A cargo drone stands on two of these runners, so 100 a year are needed. Measured from the runner's middle, two fittings on stiff legs sit at ±115 mm; each is 56 mm long, has a 20.3 mm bore and takes an M5 bolt through its centre, square to the runner and 14° from horizontal. Outboard of each fitting comes a glued foam foot 140 mm long with a 20 mm bore, the feet should span at least 550 mm of ground, and in the worst landing each pushes up at its middle with 1,090 N, on wet grass, gravel or snow.

The feet stand outside the legs, so a hard landing bends the runner upwards at each fitting. I make it 640 mm long. That puts the middle of each foot at 250 mm, and 107 mm beyond the fitting's edge at 143 mm. The moment there is 1,090 x 0.107 = 117 N m.

A 20 mm tube with a 1 mm wall has a section modulus of 270 mm³, so the stress is 432 MPa. That rules out 6061 and asks for 7075-T6, which yields at about 500 MPa. The margin is small. Between the fittings it holds only if the legs share the bending, so a drop test has to confirm it.

The piece is sawn from drawn tube, drilled in a jig and anodised. Its two 5.5 mm cross holes run 14° from horizontal, so their centres pierce the wall within 2.5 mm of mid-height, where vertical bending loads it little. The ends stay plain, to take rubber plugs.

CAD program (build123d, mm):

```python
"""Skid tube along y, its middle at the origin. The cross holes run along x, which lies 14° from horizontal on the drone."""

from build123d import *

DOWN = (Align.CENTER, Align.CENTER, Align.MAX)
CUT = Mode.SUBTRACT
SIDES = (1, -1)
CLEAR = {3: 3.4, 4: 4.5, 5: 5.5, 6: 6.6}
LEG_Y = 115
SKID_D = 20
SKID_WALL = 1
SKID_L = 640
TO_X = Rot(0, 90, 0)


def drill(places, d, depth):
    """Holes that go down each place's z axis."""
    with Locations(*places):
        Cylinder(d / 2, depth, align=DOWN, mode=CUT)


with BuildPart() as part:
    with BuildSketch(Plane.XZ):
        Circle(SKID_D / 2)
        Circle(SKID_D / 2 - SKID_WALL, mode=CUT)
    extrude(amount=SKID_L / 2, both=True)
    drill([Pos(SKID_D / 2, s * LEG_Y, 0) * TO_X for s in SIDES], CLEAR[5], SKID_D)

result = part.part
```
